- Holds a mower's fixed wheel axle up against the chassis, so that it can neither turn nor tilt.
- Datum: the axle's centreline, and the middle of the clamped length.
- Axle: 14.99 mm round, with vertical flats 13 mm apart over 48.2 mm.
- Above it: a flat steel plate, 48 mm along the axle and 54 across. Its lower face touches the top of the axle, 7.5 mm above the centreline.
- Threads: four M5 behind the plate, 16 mm each way along the axle and 18 across.
- Room: a pocket 63 mm across, open below; stay within 20 mm under the centreline.
- Wheel load: 200 N upward, 87.5 mm beyond the outer end of the clamped length. Motor torque: 8 N m either way.
- Splashed with water and grass. 120,000 a year.

Two jobs set the shape: squeeze the axle upward, and grip its flats. A channel 13.06 mm wide fits the flats with 0.06 mm of play. It is 14.9 mm deep, 0.09 less than the axle's height, so the bolts pull on the axle before the clamp's face meets the plate.

At 120,000 a year I die-cast the body in A380. Cast walls need draft and can't hold those fits, so the face and the channel are milled together in one set-up.

The wheel load tries to lever the inner end down: 200 × 87.5 / 40 = 440 N on the inner pair of bolts, about 220 N each. The flange is 5 mm thick, and a rib across the middle ties it to the channel's walls. Torque presses the flats against those walls, hardest toward their edges. On a lever of about 5 mm, 8 N m becomes 1.6 kN, or 33 N per millimetre of length. The walls are more than 4.5 mm thick. Pressed about 10 mm above the channel's floor, a wall sees 33 × 10 / (4.6² / 6) = 94 MPa at its root, against a yield of about 160 MPa for A380.

A casting cracks from sharp inside corners, so the roots of flange and rib have a radius of 1.5 mm. The rib is as deep as the channel's walls, so that its lower end leaves no corner on them. The channel's two bottom corners get the same radius from the cutter. A sharp corner there, of 0.1 mm say, would about treble the 94 MPa and pass the yield; 1.5 mm multiplies it by about 1.3, to 122 MPa. The round axle and 8.5 mm bolt heads clear these radii.

The model, in build123d:

```python
"""Axle clamp. Its face lies on z = 0, with the axle along x and the axle's centreline at z = -7.4."""

import math
from build123d import *

def rect(x0, x1, y0, y1):
    return [(x0, y0), (x1, y0), (x1, y1), (x0, y1)]


SIDES = (1, -1)
AXLE_FLATS = 13
CLAMP_LENGTH = 48
CLAMP_WIDTH = 54
CLAMP_T = 5
CORNER_R = 1.5  # inside corners
CLAMP_BOLTS = [(s * 16, t * 18) for s in SIDES for t in SIDES]


def slope(degrees):
    return math.tan(math.radians(degrees))


def centred(x, y, width, length):
    return rect(x - width / 2, x + width / 2, y - length / 2, y + length / 2)


def outline(points, radius=0, grow=0, z=0):
    """A polygon with rounded corners, grown outward."""
    p = [Vector(x, y, z) for x, y in points]
    hand = math.copysign(1, sum(a.cross(b).Z for a, b in zip(p, p[1:] + p[:1])))
    corners = []
    for before, at, after, r in zip(p[-1:] + p, p, p[1:] + p[:1], radius if isinstance(radius, list) else [radius] * len(p)):
        a, b = (at - before).normalized(), (after - at).normalized()
        na, nb = (Vector(v.Y, -v.X) * hand for v in (a, b))
        at, turn = at + (na + nb) * (grow / (1 + a.dot(b))), math.atan2(a.cross(b).Z, a.dot(b)) * hand
        r = r and max(r + math.copysign(1, turn) * grow, 0.4)
        leg = r * math.tan(abs(turn) / 2)
        corners.append((at - a * leg, at + (b - a).normalized() * r * (1 / math.cos(turn / 2) - 1), at + b * leg, r))
    edges = []
    for (start, middle, end, r), following in zip(corners, corners[1:] + corners[:1]):
        edges += ([Edge.make_three_point_arc(start, middle, end)] if r else []) + [Edge.make_line(end, following[0])]
    return Wire(edges)


def prism(points, radius, z0, z1, draft=0, grow=0, plane=Plane.XY):
    """The outline at z0, narrowing by the draft toward z1."""
    return Solid.make_loft([plane * outline(points, radius, g, z) for z, g in ((z0, grow), (z1, grow - abs(z1 - z0) * slope(draft)))], ruled=True)


def box(x0, x1, y0, y1, z0, z1):
    return Solid.make_box(abs(x1 - x0), abs(y1 - y0), abs(z1 - z0), Plane((min(x0, x1), min(y0, y1), min(z0, z1))))


def post(d, z0, z1, x=0, y=0, draft=0, plane=Plane.XY):
    """A round boss or hole, d across at z0, narrowing by the draft toward z1."""
    base = Plane(plane.from_local_coords((x, y, z0)), x_dir=plane.x_dir, z_dir=plane.z_dir * (1 if z1 > z0 else -1))
    return Solid.make_cone(d / 2, d / 2 - abs(z1 - z0) * slope(draft), abs(z1 - z0), base) if draft else Solid.make_cylinder(d / 2, abs(z1 - z0), base)


def cut(*tools):
    add(list(tools), mode=Mode.SUBTRACT)


def corners(shape, inside=True):
    """A shape's sharp inside corners, or its outside ones."""
    sides = {}
    for face in shape.faces():
        for edge in face.edges():
            sides.setdefault(edge, []).append((face.normal_at(edge @ 0.5), edge % 0.5))
    turns = {edge: pair[0][0].cross(pair[1][0]).dot(pair[0][1]) for edge, pair in sides.items() if len(pair) == 2}
    return ShapeList(edge for edge, turn in turns.items() if (-turn if inside else turn) > 0.5)


CLAMP_CHANNEL, CLAMP_DEPTH = AXLE_FLATS + 0.06, 14.9  # shallower than the axle, so that the bolts squeeze it against the plate

with BuildPart() as clamp:
    # flange and walls are drawn too long, then trimmed together, so that their ends are flush
    add(box(-30, 30, -30, 30, 0, -CLAMP_T))
    add(prism(centred(0, 0, 56, 23), 2, -CLAMP_T, -19.5, 2))
    add([prism(centred(0, 0, 4, 44), 1.5, -CLAMP_T, -19.5, 3)])
    add(prism(centred(0, 0, CLAMP_LENGTH, CLAMP_WIDTH), 5, 0, -20, 2), mode=Mode.INTERSECT)
    fillet(corners(clamp.part), CORNER_R)  # roots of flange and rib
    cut(prism(rect(-CLAMP_CHANNEL / 2, CLAMP_CHANNEL / 2, -CLAMP_DEPTH, 0), [CORNER_R, CORNER_R, 0, 0], -30, 30, plane=Plane.YZ))
    cut(*(post(5.5, -CLAMP_T, 0, x, y, -2) for x, y in CLAMP_BOLTS))

result = clamp.part
```
